Design the fixed half of a drone arm's folding joint. The joint's face is x = 0, with the hub toward -x.

- The inner arm is a 45 mm tube ending at x -20, with 4.1 mm holes in both sides at -54. Behind them, inside the tube, sits a ring tapped M4.
- The outer arm has a 53 mm flange, 3 thick, against our face. Its tongue, 15.94 wide over its washers and 6 in radius, turns on a 6 mm pin at x -10, 18 below the axis. It folds 92 degrees down.
- At the top of that flange a lip 12 wide and 4 long reaches toward us, between radii 19.5 and 23.
- A locking collar screws on with an M56 × 2 thread, which lies between x -29.5 and -14 when home. Its 56.48 bore then covers x -36 to -29.5 and needs a seal.
- Two 5 mm leads and one of 2.4 pass through the middle.

Thrust puts 163 N·m on the face. A push on the folded arm puts 7.8 kN on the pin. Quantity: 600 a year.

Almost everything here is round about one axis, so the stub is turned and its fork is milled afterwards. The pin's 7.8 kN falls on two 4 mm cheeks: 7,800 / (6 × 8) = 163 MPa. 6061-T6 yields at 276 MPa, which would leave a margin of 1.7. We take 7075-T6, which yields at about 500 and leaves 3.

The tube's seat is 45.2 across, which leaves 0.1 all round for adhesive, and 54 long. Screws through square pads at -54 fix the arm's angle. The rear end is slit, and an ear with an M3 screw closes it on the tube.

The nose is 47 across, so the collar passes over it. The M56 thread runs from -18 to -32. Behind it a groove 52 across and 3.15 wide holds an O-ring of 2.5 cord, which the collar squeezes by 10%.

Under the nose the fork is 16 wide and 16.3 deep, with a chamfered mouth to lead the washers in. Its front is cut back 3.4 so that the flange can swing. A 12.3 notch at the top receives the lip.

CAD program (FreeCAD, mm):

```python
"""Stub."""

import math
import FreeCAD as App
import Part
from FreeCAD import Vector

HINGE_R, FOLD = 580, 92
PIN_BACK, PIN_DOWN = 10, 18  # the hinge pin from the joint's face and from the tube's axis
MOUTH_R = HINGE_R + PIN_BACK
CLEAR = {2.5: 2.9, 3: 3.4, 4: 4.5, 5: 5.5, 6: 6.6}
GLUE_GAP = 0.1
ARM_END = 570
FITTED = {4: 4.1, 5: 5.1}
TUBE_D = 45
SEAT_D = TUBE_D + 2 * GLUE_GAP
THREAD_D = 56
NOSE_D = 47
NOSE_L = 18
NOSE_BORE = 41
NOSE_FLAT = 11
FLANGE_D = 53
STUB_D, STUB_L, STUB_SCREW_X, EAR_D, EAR_L, EAR_W, EAR_Z = 50, 74, -54, 65, 8, 10, -28.5
STUB_PAD, STUB_PAD_Y = 12, 27  # square seats of the stub's screws
LIP_W, LIP_L, LIP_PLAY = 12, 4, 0.15  # the fitting's lip, which finds a notch in the nose
THREAD_END = -32
RING_GROOVE = 3.15
RING_D = 52
RIB_D, RIB_END, STUB_WAY = 54, -37, 20
FORK_LEAD = 0.6
FORK, FORK_GAP, FORK_STEP, TONGUE_R, PIN_D = 24, 16, 3.4, 6, 6
FORK_DEPTH = PIN_BACK + TONGUE_R + (FLANGE_D / 2 - PIN_DOWN) * math.tan(math.radians(FOLD - 90))
Y = Vector(0, 1, 0)


def about_x(profile):
    """Revolves a half section given as (along, diameter)."""
    points = [Vector(a, 0, -d / 2) for a, d in profile]
    face = Part.Face(Part.makePolygon(points + points[:1]))
    return face.revolve(Vector(0, 0, 0), Vector(1, 0, 0), 360)


def rod(x, length, d):
    """A cylinder on the tube's axis, from x back along -x."""
    return Part.makeCylinder(d / 2, length, Vector(x, 0, 0), Vector(-1, 0, 0))


def slab(x, length, width, top, height):
    """A box centred on y, from x back along -x and from top down."""
    return Part.makeBox(length, width, height, Vector(x - length, -width / 2, top - height))


def round_edges(shape, radius, chosen):
    """Fillets the edges along x whose (y, z) is chosen."""
    edges = [e for e in shape.Edges
             if abs(e.Vertexes[0].X - e.Vertexes[-1].X) > 1
             and chosen(e.CenterOfMass.y, e.CenterOfMass.z)]
    return shape.makeFillet(radius, edges)


STUB_OUT = [(0, FLANGE_D), (-NOSE_L, FLANGE_D), (-NOSE_L - 1.5, THREAD_D), (THREAD_END, THREAD_D), (THREAD_END, RING_D), (THREAD_END - RING_GROOVE, RING_D),
            (THREAD_END - RING_GROOVE, RIB_D), (RIB_END, RIB_D), (RIB_END, STUB_D), (EAR_L - STUB_L, STUB_D), (EAR_L - STUB_L, EAR_D), (-STUB_L, EAR_D)]
STUB_IN = [(-STUB_L, SEAT_D + 1), (0.5 - STUB_L, SEAT_D), (ARM_END - MOUTH_R, SEAT_D), (ARM_END - MOUTH_R, STUB_WAY), (0, STUB_WAY)]
EAR_SCREW = Vector(EAR_L / 2 - STUB_L, -EAR_W / 2, EAR_Z)
HINGE_PIN = Vector(-PIN_BACK, -FORK / 2, -PIN_DOWN)
EAR_SLIT, EAR_SLIT_L, MILL_R = 2.4, 24, 3.3

body = about_x(STUB_OUT + STUB_IN)

pad_x = STUB_SCREW_X + STUB_PAD / 2
pads = rod(pad_x, STUB_PAD, STUB_D)
pads = pads.fuse(slab(pad_x, STUB_PAD, 2 * STUB_PAD_Y, STUB_PAD / 2, STUB_PAD)).removeSplitter()
pads = round_edges(pads, 2.5, lambda y, z: abs(abs(z) - STUB_PAD / 2) < 0.01 and abs(y) < STUB_D / 2)
pads = pads.cut(rod(pad_x, STUB_PAD, SEAT_D))
body = body.fuse(pads).removeSplitter()

# round the nose and its fork
nose = rod(0, NOSE_L, NOSE_D).cut(slab(0, NOSE_L, THREAD_D, -NOSE_FLAT, THREAD_D))
nose = nose.fuse(slab(0, NOSE_L, FORK, 0, THREAD_D)).removeSplitter()
nose = round_edges(nose, 2.5, lambda y, z: abs(z + NOSE_FLAT) < 0.01 and abs(y) < FORK / 2 + 0.01)
body = body.cut(rod(0, NOSE_L, THREAD_D).cut(nose))

way_l = MOUTH_R - ARM_END
way = rod(0, way_l, NOSE_BORE).cut(slab(0, way_l, THREAD_D, 3 - NOSE_FLAT, THREAD_D))
way = round_edges(way, MILL_R, lambda y, z: z < -1)
body = body.cut(way)

body = body.cut(slab(0, FORK_DEPTH, FORK_GAP, 0, THREAD_D))
# notch for the fitting's lip
body = body.cut(slab(0, LIP_L + 0.5, LIP_W + 2 * LIP_PLAY, THREAD_D, THREAD_D))
lead_in = [Vector(0, -FORK_GAP / 2 - FORK_LEAD, 0), Vector(0, FORK_GAP / 2 + FORK_LEAD, 0),
           Vector(-FORK_LEAD, FORK_GAP / 2, 0), Vector(-FORK_LEAD, -FORK_GAP / 2, 0)]
body = body.cut(Part.Face(Part.makePolygon(lead_in + lead_in[:1])).extrude(Vector(0, 0, -THREAD_D)))
# room for the flange to swing
body = body.cut(slab(0, FORK_STEP, THREAD_D, 0.5 - PIN_DOWN, THREAD_D))

# round the pinch ear
ear_x = EAR_L - STUB_L
ear = rod(ear_x, EAR_L, STUB_D).fuse(slab(ear_x, EAR_L, EAR_W, 0, EAR_D)).removeSplitter()
ear = round_edges(ear, 1.5, lambda y, z: abs(abs(y) - EAR_W / 2) < 0.01 and -STUB_D / 2 < z < -1)
body = body.cut(rod(ear_x, EAR_L, EAR_D + 2).cut(ear))

slit_r = EAR_SLIT / 2
slit_end = EAR_SLIT_L - STUB_L
slit_start = -STUB_L - EAR_SLIT
arc = Part.Arc(Vector(slit_end - slit_r, -slit_r, 0), Vector(slit_end, 0, 0), Vector(slit_end - slit_r, slit_r, 0))
sides = Part.makePolygon([Vector(slit_end - slit_r, slit_r, 0), Vector(slit_start, slit_r, 0),
                          Vector(slit_start, -slit_r, 0), Vector(slit_end - slit_r, -slit_r, 0)])
slit = Part.Face(Part.Wire([arc.toShape()] + sides.Edges))
body = body.cut(slit.extrude(Vector(0, 0, -EAR_D)))

holes = [
    Part.makeCylinder(PIN_D / 2, FORK, HINGE_PIN, Y),
    Part.makeCylinder(FITTED[4] / 2, 7, Vector(STUB_SCREW_X, STUB_PAD_Y, 0), Vector(0, -1, 0)),
    Part.makeCylinder(FITTED[4] / 2, 7, Vector(STUB_SCREW_X, -STUB_PAD_Y, 0), Y),
    Part.makeCylinder(3 / 2, EAR_W, EAR_SCREW, Y),
    Part.makeCylinder(CLEAR[3] / 2, EAR_W / 2 + 2, EAR_SCREW - Vector(0, 2, 0), Y),
]
for hole in holes:
    body = body.cut(hole)

result = body.removeSplitter()
Part.show(result)
```
